- Ties a pool cleaner's leaf bag to the supply hose beside it, so that the bag stands up and doesn't flop.
- Hose: soft, 20 mm outside. Both its ends are already fixed when this part goes on, and it must come off by hand each time the bag is emptied.
- Strap from the bag: webbing 8 mm wide and 0.8 mm thick, threaded through and then sewn, so it never has to be undone. It leads off mostly along the hose, slanting toward the bag.
- Worst pull: 5 N, half a kilo of wet leaves as the cleaner is lifted out.
- Sun and chlorinated water; wet hands.
- 60,000 a year.

A closed ring could not go on a hose with both ends fixed, so the clip is an open collar that snaps on from the side. Its gap is 14 mm for a 20 mm hose. It still wraps about 270 degrees, and the soft hose gives as it passes. The outer edges of both lips are rounded to a 1 mm radius, which opens the mouth to about 17.5 mm and guides the hose in. A straight flare that starts 13 mm from the axis, on a collar of 13.5 mm radius, would add less than 0.2 mm a side and leave sharp edges that scrape the hose.

The eye has a slot 1.6 mm wide and 9 mm long, easy for the webbing, closed by a bar 2.6 mm thick. I set the gap 76 degrees round from the eye. The strap's sideways pull then presses the hose against the closed side of the collar. With the gap opposite the eye, the same pull would drive the hose out through it.

Acetal springs back after many openings and takes up little water. But chlorine slowly attacks it, and plain acetal turns chalky and brittle in the sun, so it must be a UV-stabilised copolymer. The collar is 14 mm long with walls of about 3.5 mm at the eye. Its grip along the hose is to be tested. It is moulded along the hose's axis, so bore, gap and slot all draw along it without slides: the gap's lowest 3 mm downward, the rest upward.

The part in FreeCAD (millimetres):

```python
"""Bag clip."""

import math
import FreeCAD as App
import Part
from FreeCAD import Vector

LEADER_D = 20
TIE_R, TIE_L, STRAP_W = 13.5, 14, 8


def lean(height, degrees):
    return height * math.tan(math.radians(degrees))


def spun(points):
    """A body of revolution about z from (radius, z) corners."""
    corners = [Vector(r, 0, z) for r, z in points]
    return Part.Face(Part.makePolygon(corners + corners[:1])).revolve(Vector(0, 0, 0), Vector(0, 0, 1), 360)


def outline(corners, inset, z):
    """A polygon, counter-clockwise, drawn in by inset; a corner's third number is its radius."""
    points, arcs = [Vector(c[0], c[1], z) for c in corners], []
    for a, b, c, corner in zip(points[-1:] + points, points, points[1:] + points, corners):
        u, v = (b - a).normalize(), (c - b).normalize()
        p = b + Vector(0, 0, 1).cross(u + v) * (inset / (1 + u.dot(v)))
        radius, half = corner[2] - inset, math.acos(u.dot(v)) / 2
        reach = radius * math.tan(half)
        middle = p + (v - u).normalize() * (radius * (1 / math.cos(half) - 1))
        arcs.append((p - u * reach, middle, p + v * reach))
    edges = []
    for a, b in zip(arcs, arcs[1:] + arcs):
        edges += [Part.Arc(*a).toShape(), Part.makeLine(a[2], b[0])]
    return Part.Wire(edges)


def prism(corners, z0, z1, draft, inset=0.0):
    """A polygon that stands at z0 and narrows toward z1 by draft; a negative draft widens it."""
    return Part.makeLoft([outline(corners, inset, z0), outline(corners, inset + lean(abs(z1 - z0), draft), z1)], True, True)


def strip(a, b, width):
    """The corners of a band from a to b."""
    n = Vector(a[1] - b[1], b[0] - a[0], 0).normalize() * (width / 2)
    return [(p[0] + k * n.x, p[1] + k * n.y) for p, k in ((a, -1), (b, -1), (b, 1), (a, 1))]


EYE_X = TIE_R + 1.8
EYE_T = 2.6
EYE_LOW = 3 - TIE_L
EYE_TOP = -4
JAW_GAP, JAW_TURN, LIP_R = 14, 76, 1  # the clip's open side, and the rounding of its lips


def clip_mouth():
    """The gap through the collar and through its thinner end, each with its outer edges rounded."""

    def gap(x, half, z0, z1):
        side = [(x - 9, half, 1), (x, half, LIP_R), (x - 0.9, half + 2.7, 0.2), (x + 6, half + 2.7, 0.2)]
        return prism([(u, -v, r) for u, v, r in side] + side[::-1], z0, z1, -1).rotated(Vector(0, 0, 0), Vector(0, 0, 1), JAW_TURN)

    return gap(10.9, JAW_GAP / 2, EYE_LOW - 1, 0.5), gap(9, JAW_GAP / 2 + 0.1, EYE_LOW, -TIE_L - 0.5)  # the thinner end draws downward


def make_bag_clip():
    """An open collar that snaps on the leader hose, with an eye for the bag's strap."""
    r = LEADER_D / 2
    collar = spun([(r - 0.2, -TIE_L), (TIE_R - 1.4, -TIE_L), (TIE_R - 1.1, EYE_LOW), (TIE_R, EYE_LOW), (TIE_R - 0.15, -0.6), (TIE_R - 0.7, 0), (r + 0.1, 0)])
    collar = collar.rotated(Vector(0, 0, 0), Vector(0, 0, 1), JAW_TURN)  # its seam falls in the open side
    eye = prism([(*p, 1.5) for p in strip((r + 0.4, 0), (EYE_X + EYE_T, 0), STRAP_W + 1 + 2 * EYE_T)], EYE_LOW, EYE_TOP, 1)
    clip = collar.fuse(eye).removeSplitter()
    slot = prism([(*p, 0.5) for p in strip((TIE_R + 0.2, 0), (EYE_X, 0), STRAP_W + 1)], EYE_LOW, 0, -1)
    for tool in (slot, *clip_mouth()):
        clip = clip.cut(tool)
    return clip.removeSplitter()


result = make_bag_clip()
Part.show(result)
```
